- Sets the preload of a crank's tapered bearings in a robot gearbox.
- Lies in a 49.98 mm bore, between a bearing cup and a DIN 472 circlip for 50 mm.
- The cup's face runs from 37.9 to 49 mm across. The gap to the circlip is nominally 1 mm and varies by 0.4 mm either way from unit to unit.
- At one end of the crank its neck, 16 mm thick, turns inside without touching; at the other the crank stops short of this piece.
- The cup pushes outward with about 10 kN in an emergency stop. It does not turn.
- The fitter chooses the thickness at assembly and drops the piece in by hand.
- Grease all round; 30,000 a year, six in each gearbox.

Preload depends on a few hundredths of a millimetre, so this ring is made in graded thicknesses, from 0.6 to 1.4 mm, with 1 mm as the middle. It is blanked from O1 strip, hardened, and ground to its grade.

The outside is 49.5 mm, so it drops into the bore with 0.24 mm a side and still lies square behind the cup. The 40 mm bore stays well clear of the crank and leaves a band 4.75 mm wide.

The cup's face bears on it from 40 to 49 mm, which is 629 mm2. In an emergency stop the pressure is 10,000 / 629 = 16 MPa, far below what the steel stands. Thickness and flatness are therefore all that matter, and the shape stays a plain ring that fits either way up.

The model, in OpenSCAD:

```openscad
// Crank shim.

$fn = 96;

shim_bore = 40;
shim_d = 49.5;
shim_t = 1;  // ground to the cranks' preload, 0.6 to 1.4 thick

linear_extrude(shim_t)
    difference() {
        circle(d = shim_d);
        circle(d = shim_bore);
    }
```
